Design the front housing of a drive tray; it carries the lever that seats the tray. From the cage's front lower left corner, in mm:
- Cage mouth: x 7-85.7, z 0.8-11.9.
- Lever: on a 2 mm steel pin at x 13, y 4.8; hub radius 2.7, height 6.7. Its handle, 9.4 high with its face at y 0.4, ends at x 63. A hook behind the tip (x 59-63, 7 high) ends at y 6.8 and may go 0.5 further. Stop the lever at 60° open by its claw, radius 1.4, 7.5 beyond the pin. The pin carries 25 N.
- Catch: 12.35 wide, 6.75 high, sliding 2.3 right from x 65.6, kept in by lugs 7 wide that begin at y 4.7. Its nose, 3 high at y 2.6-4.7, reaches left to x 61.7 and holds the lever's hook.
- Two light guides, 1.5 x 2.4, at x 82.2, z 4.6 and 8.6.
- Tray wall behind y 13, with 2.2 mm screws at x 21.5 and 60.1, z 6.6.
- Air passes from the lever to that wall. V-0.

I mould this in PC-ABS V0, which is tough enough for a pin pressed into it. It is a shell with 1.2 mm walls, open to the back, so that nearly everything draws in one direction. Only the pivot holes need a side core.

Where the lever lies, the front is cut away. The upper and lower walls remain as two lugs about 7 mm apart, which take the 6.7 mm hub with 0.3 to 0.4 mm of play. Their holes are 1.98 mm, a light press on the 2 mm pin.

Two screw bosses stand on thin webs, one on each side of the air's way. The right one begins at y 7.3, so it also stops the hook 0.5 mm past flush. Near the pin a slanted post meets the claw's flank at 60°.

The catch's window is 14.7 mm wide, its body plus the travel. Slots above and below take the lugs and end ahead of them, so the catch can't come out forward. Two small windows at the right frame the lights.

The model, in FreeCAD:

```python
"""Bezel."""

import FreeCAD as App
import Part
from FreeCAD import Vector
from math import asin, cos, degrees, radians, sin, tan

HEIGHT = 12.7
FACE_Y, FRONT_Z, FRONT_H = 0.4, 6.6, 9.4  # face, middle and height of bezel and lever
JAMB_X, WINDOW_X, BEZEL_RIGHT = 63.4, (65.6, 80.3), 85.2
WALL, DRAFT = 1.2, 0.6
INNER_H = FRONT_H - 2 * WALL
BEZEL_BACK, BOSS_Y, BOSS_D, BOSS_PILOT, BEZEL_SCREW_X = 13, 6.5, 4.6, 1.8, (21.5, 60.1)
LEVER_X, LEVER_OPEN = (9, 63), 60
PIVOT_X = 13
PIVOT_Y = 4.8
HUB_R = 2.7
PIN_D = 2
PIN_PRESS = 0.02
CLAW_REACH = 7.5
CLAW_R = 1.4
CLAW_TAPER = degrees(asin((HUB_R - CLAW_R) / CLAW_REACH))
HOOK_L = 4
HOOK_DEPTH = 1.3
HOOK_T = 2
NOSE_H = 3
NOSE_T = 2.1
OVERTRAVEL = 0.5  # the hook goes on past flush, so that the nose snaps over it with the catch pushed back in its play
CATCH_TRAVEL = 2.3
CATCH_Y = PIVOT_Y - 0.1
CATCH_LUG = 7
PIPE_W, LENS_H, LENS_X, LENS_Z = 1.5, 2.4, 82.2, (FRONT_Z - 2, FRONT_Z + 2)


def about(middle, size):
    return middle - size / 2, middle + size / 2


def patch(y, u, v, r=0):
    """A rectangle with corners of radius r."""
    if not r:
        corners = [(u[0], v[0]), (u[1], v[0]), (u[1], v[1]), (u[0], v[1]), (u[0], v[0])]
        return Part.makePolygon([Vector(x, y, z) for x, z in corners])
    centres = [
        (u[1] - r, v[1] - r, 0),
        (u[0] + r, v[1] - r, 90),
        (u[0] + r, v[0] + r, 180),
        (u[1] - r, v[0] + r, 270),
    ]
    arcs = [
        [Vector(x + r * cos(radians(a + s)), y, z + r * sin(radians(a + s))) for s in (0, 45, 90)]
        for x, z, a in centres
    ]
    edges = []
    for arc, following in zip(arcs, arcs[1:] + arcs[:1]):
        edges.append(Part.Arc(*arc).toShape())
        edges.append(Part.makeLine(arc[2], following[0]))
    return Part.Wire(edges)


def flared(y, u, v, length, r=0):
    """A block from its two spans at y, widening by the draft; a negative length goes to the back."""
    grow = abs(length) * tan(radians(DRAFT))
    end = patch(
        y - length,
        (u[0] - grow, u[1] + grow),
        (v[0] - grow, v[1] + grow),
        r + grow if r else 0,
    )
    return Part.makeLoft([patch(y, u, v, r), end], True, True)


def prism(points, z, height):
    """An upright block from its outline in x and y."""
    outline = Part.makePolygon([Vector(x, y, z) for x, y in [*points, points[0]]])
    return Part.Face(outline).extrude(Vector(0, 0, height))


def bezel_pockets():
    """What is open to the bezel's back."""
    deep, inner = BEZEL_BACK - FACE_Y, about(FRONT_Z, INNER_H)
    # Window for the catch; slots for its nose and lugs
    pockets = flared(FACE_Y, WINDOW_X, inner, -deep, 0.3)
    pockets = pockets.fuse(
        flared(
            CATCH_Y - NOSE_T - 0.25,
            (LEVER_X[1] - HOOK_DEPTH + 0.4, WINDOW_X[0] + 1),
            about(FRONT_Z, NOSE_H + 0.4),
            -deep,
        )
    )
    pockets = pockets.fuse(
        flared(CATCH_Y - 0.15, about(sum(WINDOW_X) / 2, CATCH_LUG + CATCH_TRAVEL + 0.4), (0, HEIGHT), -deep)
    )
    # Light windows; the room behind them and the screws' pilot holes
    for z in LENS_Z:
        light = patch(FACE_Y, about(LENS_X, PIPE_W + 0.2), about(z, LENS_H + 0.2), 0.1)
        pockets = pockets.fuse(Part.Face(light).extrude(Vector(0, 2, 0)))
    pockets = pockets.fuse(
        flared(FACE_Y + 1.6, (LENS_X - PIPE_W / 2 - 0.1, BEZEL_RIGHT - 1.1), inner, -deep, 0.3)
    )
    for x in BEZEL_SCREW_X:
        pockets = pockets.fuse(
            Part.makeCylinder(BOSS_PILOT / 2, deep, Vector(x, BOSS_Y, FRONT_Z), Vector(0, 1, 0))
        )
    return pockets.removeSplitter()


deep, left, high = BEZEL_BACK - FACE_Y, PIVOT_X - HUB_R, INNER_H + WALL / 2
bezel = flared(FACE_Y, (left, BEZEL_RIGHT), about(FRONT_Z, FRONT_H), -deep)

# Room for the lever; two gusseted lugs for its pin, two cheeks for its hook and the air way behind it
cheek_y = PIVOT_Y + OVERTRAVEL + 0.2
cheek = [(JAMB_X, cheek_y), (LEVER_X[1] - HOOK_L - 1, cheek_y), (LEVER_X[1] - HOOK_L - 3, BOSS_Y)]
hub = Part.makeCylinder(HUB_R, HEIGHT, Vector(PIVOT_X, PIVOT_Y, 0))
lever_room = prism(
    [
        (0, 0),
        (JAMB_X + 0.1, 0),
        *cheek,
        (BEZEL_SCREW_X[0] - WALL, BOSS_Y),
        (PIVOT_X + HUB_R, PIVOT_Y),
        (0, PIVOT_Y),
    ],
    0,
    HEIGHT,
).cut(hub)
bezel = bezel.cut(lever_room)
bezel = bezel.cut(flared(BEZEL_BACK, (0, JAMB_X - 0.1), about(FRONT_Z, INNER_H - 0.1), deep, 0.3))
bezel = bezel.cut(Part.makeCylinder((PIN_D - PIN_PRESS) / 2, HEIGHT, Vector(PIVOT_X, PIVOT_Y, 0)))

# A slanted post stops the open lever's claw
lean = radians(LEVER_OPEN - CLAW_TAPER)
stop = [(PIVOT_X + u, PIVOT_Y + (HUB_R - u * sin(lean)) / cos(lean)) for u in (-2, 1)]
bezel = bezel.fuse(
    prism(
        [*stop, (stop[1][0] + 0.1, BEZEL_BACK), (stop[0][0] - 0.1, BEZEL_BACK)],
        FRONT_Z - high / 2,
        high,
    )
)

# Screw bosses on webs, one each side of the air way; the right one ends the hook's overtravel
for x, y in zip(BEZEL_SCREW_X, (BOSS_Y, PIVOT_Y + HOOK_T + OVERTRAVEL)):
    length = BEZEL_BACK - y
    shrink = length * tan(radians(DRAFT))
    web = flared(y, about(x, WALL - 2 * shrink), about(FRONT_Z, high - 2 * shrink), -length)
    boss = Part.makeCone(
        BOSS_D / 2, BOSS_D / 2 - shrink, length, Vector(x, BEZEL_BACK, FRONT_Z), Vector(0, -1, 0)
    )
    bezel = bezel.fuse(web).fuse(boss)

result = bezel.removeSplitter().cut(bezel_pockets()).removeSplitter()
Part.show(result)
```
